Under a small turntable, a motor's pinion walks round this stationary gear and takes the turntable with it. Heights count from the top face of the bearing housing that it stands on.
- Pinion: module 1.5, 20 teeth, 20 degrees, 14 wide from -1 to 13, its axis 82.5 mm from the turntable's.
- The turntable's upper bearing, 52 mm outside, stands 8 mm out of the housing. A shim ring 42 x 52 x 0.5 lies on its outer ring. The gear must centre on that ring and hold it down.
- Four M6 cap screws on a 92 mm circle, at 45 degrees, run through gear and housing into the base.
- A 32 mm shaft shoulder turns in the middle. A 76 mm flange turns above, its underside at 13.5.
- Torque about the turntable's axis: 44 N m at most, either way.
- 100 a year, indoors, lightly greased.

The centre distance settles the teeth: 2 x 82.5 / 1.5 - 20 = 90. At 44 N m the tooth force is 44 / 0.0675 = 650 N. Over a 12 mm face that is about 650 / (12 x 1.5 x 0.44) = 82 MPa at the root, easy for C45 without hardening. The pinion overlaps the face by 1 mm on each side, and 12 mm leaves 1.5 under the flange.

I let the gear double as the bearing's cap. A recess of 52.02 in its underside fits over the outer ring, so the teeth run true to the axis of rotation. The recess is 8.46 deep, while bearing and shim stand 8.5 high. The screws therefore nip the ring by 0.04 before the gear seats on the housing. Above the recess, a 45 mm bore lets the shaft's shoulder through.

The blank is turned, then hobbed on its bore, which keeps teeth and recess concentric. Four 6.6 mm holes are drilled last.

The model, in CadQuery:

```python
"""Fixed gear."""

from math import acos, cos, degrees, pi, radians, sin, tan
import cadquery as cq

SIDES = (-1, 1)
CLEARANCE = {3: 3.4, 4: 4.5, 5: 5.5, 6: 6.6, 8: 9}
LEAD_IN = 0.5
SEAT_PLAY = 0.02
SHIM_T, NIP = 0.5, 0.04  # a bearing cover's shim is picked to stand proud by the nip
SLEW_BEARING = (25, 52, 15)
SLEW_TOP = -21
MODULE = 1.5
GEAR_TEETH = 90
BACKLASH = 0.1
GEAR_Z, GEAR_W, GEAR_BORE, GEAR_PCD = -29, 12, 45, 92


def polar(radius, angle):
    return (radius * cos(radians(angle)), radius * sin(radians(angle)))


def gear_outline(module, teeth):
    """Involute teeth of 20 degrees, a gap centred on +x."""
    pitch = module * teeth / 2
    base, tip, root = pitch * cos(radians(20)), pitch + module, pitch - 1.25 * module
    involute = lambda r: degrees(tan(acos(base / r)) - acos(base / r))
    half = lambda r: degrees((pi * module / 2 - BACKLASH) / 2 / pitch) + involute(pitch) - involute(r)
    flank = [root, (root + tip) / 2, tip]
    outline = cq.Workplane("XY")
    for k in range(teeth):
        middle = 360 * (k + 0.5) / teeth
        rising, falling = [[polar(r, middle + side * half(r)) for r in flank] for side in SIDES]
        outline = outline.lineTo(*rising[0]) if k else outline.moveTo(*rising[0])
        outline = (
            outline.threePointArc(rising[1], rising[2])
            .lineTo(*falling[2])
            .threePointArc(falling[1], falling[0])
        )
    return outline.close()


GEAR_SEAT, GEAR_SHOULDER = SLEW_BEARING[1] + SEAT_PLAY, SLEW_TOP + SHIM_T - NIP - GEAR_Z
# (radius, height), from the bottom up
GEAR_INSIDE = [
    (GEAR_SEAT / 2 + LEAD_IN, 0),
    (GEAR_SEAT / 2, LEAD_IN),
    (GEAR_SEAT / 2, GEAR_SHOULDER),
    (GEAR_BORE / 2, GEAR_SHOULDER),
    (GEAR_BORE / 2, GEAR_W),
]


def make_fixed_gear():
    """Centres on the upper bearing's outer ring, and clamps both outer rings through a shim."""
    inside = (
        cq.Workplane("XZ")
        .polyline([(0, 0), *GEAR_INSIDE, (0, GEAR_W)])
        .close()
        .revolve(360, (0, 0), (0, 1))
    )
    screws = (
        cq.Workplane("XY")
        .polarArray(GEAR_PCD / 2, 45, 360, 4)
        .circle(CLEARANCE[6] / 2)
        .extrude(GEAR_W)
    )
    return gear_outline(MODULE, GEAR_TEETH).extrude(GEAR_W).cut(inside).cut(screws)


result = make_fixed_gear()
```
